A 64 kg battery rolls forward out of a bay between the two legs of a truck's welded steel base. We need the cross wall at the mouth of that bay, which also ties the legs together.

Heights are from the top of the bay's 10 mm floor, widths from the middle.
- The legs' inner faces are at ±272 mm. The floor meets the wall's rear face.
- Two runners meet its front face, from ±236 to ±272 mm, with their tops at 0.
- The battery is 470 mm wide and taller than the base. It needs 10 mm of room on each side.
- Its rollers are 26 mm in diameter, run at height 0 and reach out to ±260 mm.
- Its 6 mm ears lie against the front face. Their M8 x 16 screws are at ±257 mm, 60 and 130 mm up.

The screws hold the battery at 0.5 g, about 310 N. Stay between 30 mm below the floor's top and 170 mm above it. The bay is dusty. 20 a year.

The battery is taller than the base and leaves forward, so the wall cannot close over it. It becomes a U: a 30 mm high sill below and an upright strip at each leg.

The opening is 490 mm wide, the battery plus 10 mm on each side. That leaves strips 27 mm wide, enough for the M8 threads at ±257 mm. Near the floor the rollers reach further out, so the opening widens to ±264 mm up to a height of 31 mm. This clears them by 4 mm at the side and 5 mm above. Only 8 mm of strip remains there, but it is welded to the leg along its edge.

The wall is laser-cut from 10 mm S355 and welded in. Its thickness takes the full 10 mm by which the screws pass the ears, so no nuts are needed. The threads are cut after welding, when the plate can no longer move.

The part in CadQuery (millimetres):

```python
"""Bay wall. x runs across from the middle, y up from the ground: the top of the bay's floor is y = 90."""

import cadquery as cq

GAP = 272
SKIRT_Z = 60
LEDGE_Z = 260
TOP_T = 10
UNDER_Z = LEDGE_Z - TOP_T
BAY_FLOOR_Z = 80
BAY_Z = BAY_FLOOR_Z + TOP_T
BATTERY = (470, 310, 295)
BATTERY_HOLES = (514, 70)
BATTERY_ROOM = 10
EAR_Z = 185
ROLLER_D = 26
ROLLER_W = 12
ROLLER_X = 254


def area(u0, u1, v0, v1):
    """A rectangle between limits, as thick as the plate."""
    return (
        cq.Workplane("XY")
        .center((u0 + u1) / 2, (v0 + v1) / 2)
        .rect(abs(u1 - u0), abs(v1 - v0))
        .extrude(TOP_T)
    )


battery = area(-BATTERY[0] / 2 - BATTERY_ROOM, BATTERY[0] / 2 + BATTERY_ROOM, BAY_Z, LEDGE_Z)
rollers = (
    area(-ROLLER_X - ROLLER_W / 2 - 4, ROLLER_X + ROLLER_W / 2 + 4, BAY_Z, BAY_Z + ROLLER_D + 5)  # the battery's rollers pass here
    .edges("|Z")
    .fillet(3)
)
battery_screws = (
    cq.Workplane("XY", origin=(0, EAR_Z, 0))
    .rarray(*BATTERY_HOLES, 2, 2)
    .circle(8 / 2)
    .extrude(TOP_T)
)

plate = (
    area(-GAP, GAP, SKIRT_Z, UNDER_Z)
    .cut(battery)
    .cut(rollers)
    .cut(battery_screws)
)

result = plate
```
